Background: an adjustable frame for 1U rack equipment has a rail at each corner. This one bolts to the right rear post, and the front rail nests inside it. Measure x forward from the ear's rear face, y outward from the front rail's inner wall face, z up from the front ledge's top.

- 3,000 needed a year, for dry rooms.
- Post screws, M5 or M6: y 9.55, z 5.95 and 37.7. The post is 12 mm deep and its opening edge lies at y 2. Ear edge within y 18.3.
- Front wall and a sliding bar together fill y 0 to 3.8. Four M5 screws come outward through the bar at z 10.5 and 30.5; their flange nuts are 11.8 mm across.
- Front ledge underside: z −1.52. Front lip underside: z 41.3.
- Cross members hang on M4 countersunk screws at y −33, heads 7.5 × 1.2 mm.
- With the frame closed to between 421 and 444 mm, one such screw comes down from the front ledge anywhere from x 303 to 326.
- Load: 123 N on the side, half of the frame's 25 kg. With the frame open to its full 1059 mm and this load standing at the lap, 29 N m there.

The wall has to be inside y 2 at the post but outside y 3.8 where the other members nest. A joggle solves that: it starts at x 16, behind the post, and steps the wall out by 3.8 mm at 30°, flat enough to clear the brake's die.

Ledge and lip start at x 25, after 2 mm notches, so neither has to follow the joggle. The ledge lies directly under the front ledge, and the lip 0.4 mm under the front lip. Both end at x 380; the wall runs on to 398.

Twelve pairs of plain 5.8 mm holes, 30 mm apart, take the M5 screws, with the nuts outside under the lip.

Seven countersunk holes in the ledge hold cross members. In the place of an eighth there is a plain 28.3 × 5.3 mm slot, which passes the front ledge's screw over the whole 23 mm it can move.

It is DC01 steel, 1.52 mm, turret punched, folded on a press brake and powder coated.

The part in CadQuery (millimetres):

```python
"""Rear rail right."""

from math import radians, tan
import cadquery as cq

T = 1.52  # 16 gauge
BEND_R = 1
BEND = BEND_R + T  # how far a square bend reaches from its outer faces
RELIEF = 2  # notch where a flange ends
CORNER_R = 3
WIDTH, HEIGHT = 482, 43.65  # over the ears of both sides, and of a 1U unit that stands on the front ledges
RACK_HOLES = 465.1
RACK_RISE = 31.75
RACK_SLOT = (8, 6.6)  # passes M5 and M6 after coating
INSIDE = 446  # the walls pass the posts' opening of 450 at the ears; lips and nuts stand behind the posts
EAR, EAR_H = (WIDTH - INSIDE) / 2, 42
EAR_FOOT, EAR_TOP = (HEIGHT - EAR_H) / 2, (HEIGHT + EAR_H) / 2
BRACE_HEAD_D = 7.5
SLIDER_T = 2.28  # 13 gauge
RAIL_L = 398
LEDGE, LIP = 40, 10.5  # their free edges, inward and outward
LIP_GAP = 0.4  # between the nested lips
REAR_DECK, REAR_TOP = -T, EAR_TOP - T - LIP_GAP  # the rear ledge and lip lie under the front ones
REAR_FLANGE_X, REAR_FLANGE_END = 25, 380  # of ledge and lip; the wall runs on as a tongue
REAR_Y = T + SLIDER_T  # the rear wall lies outside the front wall and the sliding rail
JOGGLE_X, JOGGLE_ANGLE = 16, 30  # flat enough to clear the brake's die
JOGGLE_END = JOGGLE_X + REAR_Y / tan(radians(JOGGLE_ANGLE))
JOGGLE_MITRE = T / 2 * tan(radians(JOGGLE_ANGLE / 2))  # shift of the corners from the middle line to the faces
REAR_HOLE_X = 41
PITCH, COLUMNS = 30, 12
ROW_GAP, ROW_Z = 20, 20.5
LARGE_D = 16
REAR_HOLE_D = 5.8
FRONT_BRACE_X, REAR_BRACE_X = 73, 56
BRACE_PITCH, BRACE_HOLES, BRACE_Y = 45, 8, 33
LEDGE_HOLE_D = 5.3
SHORTEST = 421  # the closed frame, over the ears
SLOTTED = 6  # this hole of the rear ledge is a plain slot, which meets the front ledge's second hole at the shortest depths
LEDGE_SLOT_END = REAR_BRACE_X + SLOTTED * BRACE_PITCH
LEDGE_SLOT_RUN = LEDGE_SLOT_END - (SHORTEST - FRONT_BRACE_X - BRACE_PITCH)
LEDGE_SLOT, LEDGE_SLOT_AT = (LEDGE_SLOT_RUN + LEDGE_HOLE_D, LEDGE_HOLE_D), (LEDGE_SLOT_END - LEDGE_SLOT_RUN / 2, -BRACE_Y)


def bend(body, radius, *middles):
    """Round the edges of a folded sheet that have these middle points."""
    edges = [body.edges(cq.selectors.NearestToPointSelector(p)).val() for p in middles]
    return body.newObject(edges).fillet(radius)


wall_holes = [(REAR_HOLE_X + n * PITCH, ROW_Z + side * ROW_GAP / 2) for n in range(COLUMNS) for side in (-1, 1)]
large_holes = [(REAR_HOLE_X + (n + 0.5) * PITCH, ROW_Z) for n in range(0, COLUMNS, 2)]
ledge_holes = [(REAR_BRACE_X + n * BRACE_PITCH, -BRACE_Y) for n in range(BRACE_HOLES) if n != SLOTTED]

# Ear and wall
rail = (
    cq.Workplane("XY", origin=(0, 0, EAR_FOOT))
    .polyline([
        (0, EAR),
        (0, 0),
        (JOGGLE_X + JOGGLE_MITRE, 0),
        (JOGGLE_END + JOGGLE_MITRE, REAR_Y),
        (RAIL_L, REAR_Y),
        (RAIL_L, REAR_Y + T),
        (JOGGLE_END - JOGGLE_MITRE, REAR_Y + T),
        (JOGGLE_X - JOGGLE_MITRE, T),
        (T, T),
        (T, EAR),
    ])
    .close()
    .extrude(EAR_H)
)
rail = bend(
    rail, BEND,
    (0, 0, HEIGHT / 2),
    (JOGGLE_X + JOGGLE_MITRE, 0, HEIGHT / 2),
    (JOGGLE_END - JOGGLE_MITRE, REAR_Y + T, HEIGHT / 2),
)
rail = bend(
    rail, BEND_R,
    (T, T, HEIGHT / 2),
    (JOGGLE_X - JOGGLE_MITRE, T, HEIGHT / 2),
    (JOGGLE_END + JOGGLE_MITRE, REAR_Y, HEIGHT / 2),
)
rail = rail.edges("|X and >Y").fillet(CORNER_R)

# The notches before ledge and lip, with round ends
above_wall = (
    cq.Workplane("XZ")
    .moveTo(REAR_FLANGE_X - RELIEF, REAR_TOP - BEND)
    .rect(RAIL_L, HEIGHT, centered=False)
    .extrude(-EAR)
)
reliefs = (
    cq.Workplane("XZ")
    .pushPoints([(REAR_FLANGE_X - RELIEF / 2, z) for z in (EAR_FOOT, REAR_TOP - BEND)])
    .circle(RELIEF / 2)
    .extrude(-EAR)
)
rail = rail.cut(above_wall).cut(reliefs)

# Ledge folded inward, lip outward
flange_middle = (REAR_FLANGE_X + REAR_FLANGE_END) / 2
ledge = (
    cq.Workplane("YZ", origin=(REAR_FLANGE_X, 0, 0))
    .polyline([
        (-LEDGE, REAR_DECK - T),
        (REAR_Y + T, REAR_DECK - T),
        (REAR_Y + T, ROW_Z),
        (REAR_Y, ROW_Z),
        (REAR_Y, REAR_DECK),
        (-LEDGE, REAR_DECK),
    ])
    .close()
    .extrude(REAR_FLANGE_END - REAR_FLANGE_X)
)
ledge = bend(ledge, BEND, (flange_middle, REAR_Y + T, REAR_DECK - T))
ledge = bend(ledge, BEND_R, (flange_middle, REAR_Y, REAR_DECK))
ledge = ledge.edges("|Z and <Y").fillet(CORNER_R)

lip = (
    cq.Workplane("YZ", origin=(REAR_FLANGE_X, 0, 0))
    .polyline([
        (REAR_Y, ROW_Z),
        (REAR_Y + T, ROW_Z),
        (REAR_Y + T, REAR_TOP - T),
        (LIP, REAR_TOP - T),
        (LIP, REAR_TOP),
        (REAR_Y, REAR_TOP),
    ])
    .close()
    .extrude(REAR_FLANGE_END - REAR_FLANGE_X)
)
lip = bend(lip, BEND, (flange_middle, REAR_Y, REAR_TOP))
lip = bend(lip, BEND_R, (flange_middle, REAR_Y + T, REAR_TOP - T))
lip = lip.edges("|Z and >Y").fillet(CORNER_R)

rail = rail.union(ledge).union(lip)

# Holes of ear, wall and ledge
rack_slots = (
    cq.Workplane("YZ")
    .center((RACK_HOLES - INSIDE) / 2, HEIGHT / 2)
    .rarray(1, RACK_RISE, 1, 2)
    .slot2D(*RACK_SLOT)
    .extrude(T)
)
wall_cuts = (
    cq.Workplane("XZ")
    .pushPoints(large_holes)
    .circle(LARGE_D / 2)
    .pushPoints(wall_holes)
    .circle(REAR_HOLE_D / 2)
    .extrude(-LIP)
)
ledge_slot = (
    cq.Workplane("XY", origin=(0, 0, REAR_DECK))
    .center(*LEDGE_SLOT_AT)
    .slot2D(*LEDGE_SLOT)
    .extrude(-T)
)
rail = rail.cut(rack_slots).cut(wall_cuts).cut(ledge_slot)

result = (
    rail.copyWorkplane(cq.Workplane("XY", origin=(0, 0, REAR_DECK)))
    .pushPoints(ledge_holes)
    .cskHole(LEDGE_HOLE_D, BRACE_HEAD_D, 90)
)
```
